A contactor's magnet coil works inside an earthed iron core and needs insulation between the two.

Take the middle of the winding's lower face as datum, z upward.
- The winding is 53.4 mm in x, 59 mm in y and 33.5 mm high, 10 mm thick all round, with outer corners of 11.5 mm radius.
- Plastic flanges lie 0.5 mm below and 0.5 mm above it.
- The core's legs stand at x = ±28, from y = -16 to +16.
- From the winding along any surface to the core: over 9 mm.
- Two leads leave the winding's +y side at x = 3 and x = 9, at z = 12.
- The winding gets warm, to some 95 °C, and is impregnated with resin together with its insulation.
- It must not shift when the contactor slams shut.

1,000 a year are needed.

The winding is closest to the core at its sides, but the weak path is over its edges, along the flanges. So the insulation is a wrap with cuffs: 0.5 mm round the outside, turned in over the top and bottom of the winding. It is made of aramid paper, which stands the heat and takes up the resin. Fringed collars go against the flanges first; after winding they are folded down over it and wound over.

The cuffs reach 9 mm in from the winding's outer face. Only the innermost 1 mm of copper is left uncovered, and from there the way out along the flange is 9 + 0.5 = 9.5 mm. At 0.5 mm thick the cuffs just fill the gaps to the flanges, so the winding sits tight.

Outside, the wrap measures 54.4 x 60 mm and clears each core leg by 0.8 mm. A 9 x 3 mm slot lets both leads out. It is on the +y side, past the end of the core, so the opening does not face any iron.

The model, in OpenSCAD:

```openscad
// Coil wrap. Insulates the winding from the earthed core: its cuffs lie between the winding and both flanges. Origin: the coil's.

$fn = 96;

CORE_W = 84;
CORE_STACK = 32;
TONGUE = CORE_W / 3;
BOBBIN_H = 39.5;
BOBBIN_WALL = 1.5;
BOBBIN_PLAY = [1.2, 2];  // a side, across and along the stack: the armature's leg runs clear with all play of clevis and guides taken up
BOBBIN_BORE = [TONGUE + 2 * BOBBIN_PLAY[0], CORE_STACK + 2 * BOBBIN_PLAY[1]];
BOBBIN_TOP = 62;
BOBBIN_FLANGE = 2.5;
COIL_BUILD = 10;
WRAP_T = 0.5;  // two layers of aramid paper
WRAP_CUFF = 9;  // the cuffs keep the winding over 9 from the core along any surface
COIL_H = BOBBIN_H - 2 * (BOBBIN_FLANGE + WRAP_T);
COIL_LEAD_XS = [3, 9];
COIL_LEAD_Z = 12;
COIL_LEAD_SLOT = 3;

// Section of what lies on the bobbin's barrel between two builds.
module winding_layers(inner, outer) {
    difference() {
        offset(r = BOBBIN_WALL + outer) square(BOBBIN_BORE, center = true);
        offset(r = BOBBIN_WALL + inner) square(BOBBIN_BORE, center = true);
    }
}

module coil() {
    linear_extrude(COIL_H) winding_layers(0, COIL_BUILD);
}

module lead_slot() {
    rotate([90, 0, 0])
        translate([0, 0, -BOBBIN_TOP])
            linear_extrude(BOBBIN_TOP)
                hull()
                    for (x = COIL_LEAD_XS)
                        translate([x, COIL_LEAD_Z]) circle(d = COIL_LEAD_SLOT);
}

difference() {
    translate([0, 0, -WRAP_T])
        linear_extrude(COIL_H + 2 * WRAP_T)
            winding_layers(COIL_BUILD - WRAP_CUFF, COIL_BUILD + WRAP_T);
    coil();
    lead_slot();
}
```
